This side closes an 18 mm wide DIN rail meter, pushed straight on by hand once everything lies in the shell. Points are depth/height/inward, in mm from the back, mid-height and outer face.

- Shell: rim 1.2 inward; ±50 high to 36.7 deep, ±38.1 to 52.1, ±22.5 to 64.5; rail recess 5.2/±18.7.
- Its eyes, 4.4 wide: 27/±48.8/9.2.
- Its screwdriver notches, to be closed down to: 33.3/±42.6/6.6, 5.1 wide; 48.7/±27.5/5, 7.9 wide.
- Rivet tubes, Ø4.5: 8.8/±30.5/2.6, 48.4/±16/2.6. Rivet heads, Ø3.2 x 0.4, stay sunk.
- Main board: 13 inward, held.
- Flap pins, Ø1.6: 35.3/±37, 50.7/±23.7; pips 8.8 further out, 1.05 inward. Flaps stay shut.
- Terminal tabs: 17.4/±47/6.5, 25 N backward. Cages: 4.5 inward.
- Cross boards, 1.2 thick: 39.3/±26.6/1.8, 16 N backward.
- Catch stem: 1.4/-37.9…-18.7/1.8, 35 N backward; spring: 5.1/-43/6.6.
- Window: 62.4/-12.7…18.2/2.3, 25 N backward.
- 4 kV insulation; -25 to 55 °C; two mould slides at most; 100,000 a year.

One straight push has to close the shell and trap what lies in it. I mould the side in flame-retardant polycarbonate, which insulates and stays stiff at 55 °C. A 0.4 mm step enters the shell and locates the rim.

Sleeves overlap the rivet tubes by 10.2 mm, so the joint gives no short path to the metal. They end 0.2 mm above the main board and keep it captive. Counterbore floors 1.2 mm inward leave the rivet heads 0.8 mm below the face.

The mains corners lie over 30 mm from the nearest rivet, so a hook holds each one. Its 1 mm arm bends 0.5 mm over 7.6: 1.5 x 1 x 0.5 / 7.6² = 1.3% strain. The two slides form the barbs.

Tongues close the screwdriver notches. Ribs back the tabs, catch and cross boards; at a cross board, 16 N gives at most 16 x 2 / (6 x 1.2² / 6) = 22 MPa. Dimples set 0.05 mm behind the pips draw the flaps shut.

CAD program (build123d, mm):

```python
"""Cover: x is depth, y height. It is drawn from its outer face inward, then mirrored: the face ends on z = 18, and inward is -z."""

from math import radians, tan
from build123d import *

WIDTH, TOP = 18, 50
REAR_D = 36.7
MID_D, MID_H = 52.1, 38.1
NOSE_D, NOSE_H = 64.5, 22.5
CHAMFER, BEVEL_D, BEVEL_H = 1.5, 1.7, 45.5
SIDE = 1.2
WALL, RIB, FLOOR, DRAFT, PLAY, LOOSE, LEAD_IN = 1.2, 1, 1.6, 0.5, 0.2, 0.3, 0.4
MIDDLE, SEAM = WIDTH / 2, WIDTH - SIDE
LEAN = (SEAM - FLOOR) * tan(radians(DRAFT))
RIM, FIELD_DEEP, FIELD_CORNER = 3, 0.3, 1.3
FIELD_REAR, FIELD_MID, FIELD_RAIL = 32.7, 48.7, 22.1
SLOTS_AT, SLOT_PITCH, SLOT = (17, 39.1), (8.9, 2.1), (7.6, 1.5)
RIVETS = [(d, end * h) for d, h in ((8.8, 30.5), (48.4, 16)) for end in (1, -1)]
COUNTERBORE = 4.5
RIVET_HOLE = 2.2
TUBE_D = 4.7
SLEEVE_D = 7.2
TUBE_TOP = 15.4
RAIL_FLOOR = 5.2
RAIL_TOP = 18.7
LIP_SLOT = 1.3
LIP_ROOT = 1.1
HOOK_REACH, HOOK_TIP, HOOK_ROOT = 1.7, 2.5, 21
RAIL_LOW, HOOK_D = -RAIL_TOP, RAIL_FLOOR - LIP_SLOT
RAIL_SEAT = 34.4
CATCH_TRAVEL = round(2 * RAIL_TOP - RAIL_SEAT, 1)  # 0.4 more than frees the hook from a rail of 35.3
CATCH_FOOT = 1.6
CHANNEL_D, CHANNEL_TOP, CHANNEL_LOW, CHANNEL_LIP = 3.2, -21, -36.2, 3.8
SPRING_AT = 5.1
SPRING_OD = 4.8
SPRING_ROOM = SPRING_AT + SPRING_OD / 2 + LOOSE
SPRING_LOW = WALL - TOP + LEAN / 2
SPRING_FITTED = CHANNEL_LOW - LEAN - CATCH_FOOT - SPRING_LOW
MAINS_PIVOT, SIGNAL_PIVOT = PIVOTS = (35.3, 37), (50.7, 23.7)
PIN_D, SWELL, MAINS_SWELL, SIGNAL_SWELL = 1.6, 0.4, 40.6, 25.2  # the sides swell round the pins, up to these heights
FLAP_FACE = 1
FLAP_BACK = 2
PIP_AT, PIP_R, PIP_OUT = 8.8, 0.55, 0.35
STAY_AT, STAY_R, STAY_OUT = (1.3, 0.9), 0.5, 0.3  # bumps behind which an open flap stays
EAR_W, EAR_TOP = 1.1, 38.4
MAINS_WALL, SIGNAL_WALL = (d - FLAP_BACK for d, h in PIVOTS)
DIMPLES = [(d - 0.05, h + PIP_AT) for d, h in PIVOTS]  # set back, so that they draw the flaps shut
STAYS = [(d + STAY_AT[0], h + STAY_AT[1]) for d, h in PIVOTS]
SHELF = MAINS_PIVOT[1] - FLAP_FACE - PLAY
SHELF_D = 37
WIRE_ROOM = 3.2
LEDGE = SHELF - WIRE_ROOM
TERMINAL_H = 42.6
DRIVER_HOLE = 4.8
HEAD_SUNK = 4  # keeps the screw 6.3 from a sealing wire
SCREW_L = 8
HEAD_H = 2.4
HEAD_PLAY = 0.5
CAGE_W, CAGE_L, CAGE_T, CAGE_R, CAGE_TRAVEL, POCKET_WALL = 9, 6, 1.5, 0.75, 3.2, 1.4
GUARD_W, GUARD_L = 2.6, 3  # the tongue that shuts the mouth behind the cage
TAB_W = 5
TAB_T = 1
TAB_SEAT = 1.2
HEAD_STOP = MAINS_WALL - HEAD_SUNK
SCREW_AT = HEAD_STOP - HEAD_PLAY - HEAD_H
TAB_AT = SCREW_AT - SCREW_L - TAB_T / 2
CAGE_AT = TAB_AT - TAB_T / 2 - CAGE_TRAVEL - CAGE_T
POCKET_LOW, POCKET_TOP = (TERMINAL_H + way * (CAGE_L / 2 + PLAY) for way in (-1, 1))
GUARD_BACK, GUARD_TOP = CAGE_AT - GUARD_L - LOOSE, TERMINAL_H + CAGE_L / 2 + CAGE_R + CAGE_T + LOOSE
TAB_TIP = POCKET_TOP + TAB_SEAT
SNAP_AT, SNAP_W, SNAP_L, SNAP_NOSE, SNAP_BARB = 27, 4, 8, 2, 0.5
BLOCK_W = 7.5
BLOCK_T = 7.3
BLOCK_L = 8.5
CROSS_H = 26.6
CROSS_T = 1.2
FINGER_W = 2
FINGER_PITCH = 4
BLOCK_AT, BLOCK_H = SIGNAL_WALL - LOOSE - BLOCK_L, LEDGE - WALL - LOOSE - BLOCK_T / 2
CROSS_AT = BLOCK_AT - CROSS_T / 2
WINDOW_H, OPENING = 2.75, (8.6, 28.5)
BEZEL_T, BEZEL_SEAT, NOSE_LIP = 1.5, 62.5, 20.2
PANE_T = 1
REVEAL = 1.1
SILL = 2
SWITCH_H = 5
BEZEL_BACK = NOSE_D - BEZEL_T
PANE_AT = NOSE_D - REVEAL - PANE_T
MAIN_Z = 3.4
MAIN_T = 1.6
DISPLAY_L = 41.8
DISPLAY_T = 1.2
DISPLAY_GRIP = 1.2
BARRIER_H = 2.5  # keeps the main board 6.3 from the rail, through the seam
MAIN_TOP = MAIN_Z + MAIN_T
DISPLAY_FACE = BEZEL_BACK - RIB - SWITCH_H
DISPLAY_BACK = DISPLAY_FACE - DISPLAY_T
ON = (Align.CENTER, Align.CENTER, Align.MIN)
BACK_CORNER = [(0, BEVEL_H), (BEVEL_D, TOP)]
STEPS = [(MAINS_WALL, TOP), (MAINS_WALL, SHELF), (SHELF_D, SHELF), (SHELF_D, LEDGE),
         (SIGNAL_WALL, LEDGE), (SIGNAL_WALL, NOSE_H), (BEZEL_SEAT, NOSE_H)]
FOOT = [(0, RAIL_LOW), (RAIL_FLOOR, RAIL_LOW), (RAIL_FLOOR, RAIL_TOP), (RAIL_FLOOR - LIP_ROOT, RAIL_TOP),
        (HOOK_D, RAIL_TOP - HOOK_REACH), (HOOK_TIP, RAIL_TOP - HOOK_REACH), (0, HOOK_ROOT)]
CHANNEL = [(SPRING_ROOM, CHANNEL_LOW), (CHANNEL_D, CHANNEL_LOW), (CHANNEL_D, CHANNEL_TOP), (RAIL_FLOOR, CHANNEL_TOP)]
PORTS = [(MAINS_WALL, TERMINAL_H, DRIVER_HOLE), (SIGNAL_WALL, BLOCK_H, BLOCK_T + 2 * LOOSE)]


def both_ends(points):
    """The points of the upper end, then those of the lower end on the way back."""
    return [*points, *((d, -h) for d, h in reversed(points))]


def outline(*points):
    """A polygon through points that run clockwise."""
    return Polygon(*reversed(points), align=None)


def span(x0, x1, y0, y1, mode=Mode.ADD):
    """A rectangle by its four sides."""
    with Locations(((x0 + x1) / 2, (y0 + y1) / 2)):
        Rectangle(abs(x1 - x0), abs(y1 - y0), mode=mode)


def side_plate():
    """What shell and cover have alike: the outer face lies on z = 0."""
    with BuildPart() as side:
        with BuildSketch():
            outline(*both_ends([
                *BACK_CORNER, (REAR_D - CHAMFER, TOP), (REAR_D, TOP - CHAMFER),
                (REAR_D, MAINS_SWELL + SWELL), (REAR_D + SWELL, MAINS_SWELL), (REAR_D + SWELL, MID_H),
                (MID_D - CHAMFER, MID_H), (MID_D, MID_H - CHAMFER),
                (MID_D, SIGNAL_SWELL + SWELL), (MID_D + SWELL, SIGNAL_SWELL), (MID_D + SWELL, NOSE_H),
                (NOSE_D - CHAMFER, NOSE_H), (NOSE_D, NOSE_H - CHAMFER)]), *FOOT)
            with Locations(*both_ends(PIVOTS)):
                Circle((PIN_D + PLAY) / 2, mode=Mode.SUBTRACT)
            with Locations(*RIVETS):
                Circle(COUNTERBORE / 2, mode=Mode.SUBTRACT)
        extrude(amount=SIDE)
        with BuildSketch() as field:
            outline(*both_ends([
                (RAIL_FLOOR + RIM, FIELD_RAIL), (RIM, FIELD_RAIL), (RIM, TOP - RIM), (FIELD_REAR, TOP - RIM),
                (FIELD_REAR, MID_H - RIM), (FIELD_MID, MID_H - RIM), (FIELD_MID, NOSE_H - RIM),
                (NOSE_D - RIM, NOSE_H - RIM)]))
            chamfer(field.vertices(), FIELD_CORNER)
        extrude(amount=FIELD_DEEP, mode=Mode.SUBTRACT)
        with BuildSketch():  # blind slots
            with Locations(*both_ends([SLOTS_AT])), GridLocations(*SLOT_PITCH, 2, 2):
                SlotOverall(*SLOT)
        extrude(amount=2 * FIELD_DEEP, mode=Mode.SUBTRACT)
        with BuildSketch(Plane.XY.offset(SIDE)):  # ears beside the signal flaps
            for end in (1, -1):
                span(SIGNAL_WALL - WALL, SIGNAL_WALL, end * LEDGE, end * EAR_TOP)
        extrude(amount=EAR_W)
        with BuildSketch(Plane.XY.offset(SIDE)):  # lip behind the catch
            span(0, WALL, CHANNEL_LOW + PLAY, RAIL_LOW)
        extrude(amount=CHANNEL_LIP - SIDE)
        with BuildSketch(Plane.XY.offset(SIDE)):  # sill that carries window and bezel and screens the LCD's pins
            span(PANE_AT - WALL, PANE_AT, WINDOW_H - OPENING[1] / 2, WINDOW_H + OPENING[1] / 2)
        extrude(amount=SILL, taper=3)
        with Locations(*[(d, h, SIDE + STAY_OUT - STAY_R) for d, h in both_ends(STAYS)]):
            Sphere(STAY_R)
        with Locations(*[(d, h, SIDE + PLAY + PIP_R - PIP_OUT) for d, h in both_ends(DIMPLES)]):
            Sphere(PIP_R, mode=Mode.SUBTRACT)  # dimples of the flaps' detents
    return side.part


def guides():
    """Ribs that keep the cages, the tabs and the spring in the middle"""
    with BuildPart() as ribs:
        with BuildSketch(Plane.XY.offset(FLOOR)):
            for h in (TERMINAL_H, -TERMINAL_H):
                span(CAGE_AT + WALL, SCREW_AT, h - RIB / 2, h + RIB / 2)
        extrude(amount=MIDDLE - CAGE_W / 2 - LOOSE - FLOOR, taper=DRAFT)
        with BuildSketch(Plane.XY.offset(SIDE)):  # on the tab's edge, at both sides of the cage
            for end in (1, -1):
                span(TAB_AT - TAB_T / 2, TAB_AT + TAB_T / 2, end * (POCKET_LOW - POCKET_WALL - LOOSE), end * POCKET_LOW)
                span(GUARD_BACK + 2 * RIB, TAB_AT + TAB_T / 2, end * POCKET_TOP, end * TAB_TIP)
        extrude(amount=MIDDLE - TAB_W / 2 - SIDE, taper=DRAFT)
        with BuildSketch(Plane.XY.offset(SIDE)):  # behind the tab's tip, beside the cage's tongue
            for end in (1, -1):
                span(GUARD_BACK + 2 * RIB, TAB_AT - TAB_T / 2, end * POCKET_TOP, end * TAB_TIP)
        extrude(amount=MIDDLE - GUARD_W / 2 - LOOSE - SIDE, taper=DRAFT)
        chamfer(ribs.edges().group_by(Axis.Z)[-1], PLAY)
        with BuildSketch(Plane.XY.offset(FLOOR)):
            span(SPRING_AT - WALL / 2, SPRING_AT + WALL / 2, SPRING_LOW + WALL, SPRING_LOW + SPRING_FITTED - CATCH_TRAVEL - RIB)
        extrude(amount=MIDDLE - SPRING_OD / 2 - LOOSE - FLOOR, taper=DRAFT)
    return ribs.part


def rooms():
    """The inside of the shell at the seam"""
    with BuildSketch() as room:
        outline(*BACK_CORNER, *both_ends(STEPS), (SPRING_ROOM, -TOP), *CHANNEL,
                (RAIL_FLOOR, RAIL_TOP), (CHAMFER, RAIL_TOP), (0, HOOK_ROOT))
        offset(amount=-WALL, kind=Kind.INTERSECTION)
        fillet(room.vertices().filter_by(lambda v: v.X < CAGE_AT or (abs(v.Y) < SHELF and v.X < SIGNAL_WALL)), WALL / 2)
        span(DISPLAY_FACE, NOSE_D, -NOSE_LIP, NOSE_LIP)
        for end in (1, -1):
            span(CAGE_AT - WALL, MAINS_WALL, end * (POCKET_LOW - POCKET_WALL), end * TOP, Mode.SUBTRACT)
            span(GUARD_BACK - WALL, CAGE_AT, end * (POCKET_TOP - 2 * WALL), end * TOP, Mode.SUBTRACT)
            span(CAGE_AT - LEAN, HEAD_STOP, end * POCKET_LOW, end * POCKET_TOP)  # cage pocket
            span(HEAD_STOP + RIB, MAINS_WALL - WALL, end * POCKET_LOW, end * POCKET_TOP)  # gap before the screw's head
            span(GUARD_BACK, TAB_AT, end * (POCKET_TOP - WALL), end * GUARD_TOP)  # way of the cage's tongue
            span(TAB_AT + TAB_T + WALL, MAINS_WALL - WALL, end * (POCKET_TOP + RIB), end * (TOP - WALL))  # room of the cover's hook
            for d in (DISPLAY_BACK - PLAY - RIB, DISPLAY_FACE + LOOSE):  # display board groove
                span(d, d + RIB, end * (DISPLAY_L / 2 - DISPLAY_GRIP), end * NOSE_H, Mode.SUBTRACT)
        Polygon((SPRING_ROOM, WALL - TOP), *CHANNEL, (RAIL_FLOOR, RAIL_LOW + RIB), (-RIB, RAIL_LOW + RIB),
                (-RIB, CHANNEL_LOW), (WALL, CHANNEL_LOW), (WALL, PLAY - BEVEL_H),
                (2 * SPRING_AT - SPRING_ROOM, WALL - TOP), align=None)  # channel of catch and spring
    return room.sketch


side, room, ribs = side_plate(), rooms(), guides()
with BuildPart() as cover:
    add(side)
    with BuildSketch(Plane.XY.offset(SIDE)):  # step that enters the shell
        outline(*both_ends(BACK_CORNER + STEPS), *FOOT)
        add(room, mode=Mode.INTERSECT)
        for d, h, size in PORTS:
            with Locations(*both_ends([(d - WALL, h)])):
                Rectangle(2 * WALL, size)
        offset(amount=-LOOSE / 2, kind=Kind.INTERSECTION)
        span(DISPLAY_FACE, NOSE_D, -NOSE_H, NOSE_H, Mode.SUBTRACT)
    extrude(amount=FLOOR - SIDE)
    add(ribs)
    for (d, h, size), wide in zip(PORTS, (DRIVER_HOLE, BLOCK_W + 2 * LOOSE)):  # tongues
        with BuildSketch(Plane.XY.offset(FLOOR)), Locations(*both_ends([(d - (WALL + LOOSE) / 2, h)])):
            Rectangle(WALL, size - LOOSE)
        extrude(amount=MIDDLE - wide / 2 - FLOOR, taper=2 * DRAFT)
    with BuildSketch(Plane.XY.offset(FLOOR)), Locations(*both_ends([(CROSS_AT, CROSS_H)])):  # cross board grooves
        with GridLocations(CROSS_T + PLAY + WALL, 0, 2, 1):
            Rectangle(WALL, FINGER_PITCH + FINGER_W)
    extrude(amount=2, taper=8)
    back, wall, barb = TOP - WALL - LOOSE / 2 - RIB, TOP - WALL - LOOSE / 2, SIDE + SNAP_L
    with BuildSketch(Plane.YZ.offset(SNAP_AT)):  # hooks
        outline((back, FLOOR), (back + PLAY, barb + SNAP_NOSE), (wall, barb + SNAP_NOSE), (wall + SNAP_BARB + 0.1, barb + LEAD_IN),
                (wall + SNAP_BARB + 0.1, barb), (wall, barb), (wall, FLOOR))
        mirror(about=Plane.YZ)
    extrude(amount=SNAP_W / 2, both=True)
    with BuildSketch(Plane.XY.offset(FLOOR)):  # lengthens the way from the mains parts to the rail
        span(RAIL_FLOOR + WALL + LOOSE, RAIL_FLOOR + WALL + LOOSE + RIB, CHANNEL_TOP, RAIL_TOP)
    extrude(amount=BARRIER_H, taper=DRAFT)
    with BuildSketch(Plane.XY.offset(FLOOR)), Locations(*RIVETS):  # sleeves: they bottom on the tubes and trap the board
        Circle(SLEEVE_D / 2)
    extrude(amount=WIDTH - MAIN_TOP - PLAY - FLOOR, taper=DRAFT)
    with Locations(*[(d, h, WIDTH - TUBE_TOP) for d, h in RIVETS]):
        Cone(TUBE_D / 2, (TUBE_D + PLAY) / 2, TUBE_TOP - MAIN_TOP, align=ON, mode=Mode.SUBTRACT)
        Hole(RIVET_HOLE / 2)
    mirror(about=Plane.XY.offset(MIDDLE), mode=Mode.REPLACE)

result = cover.part
```
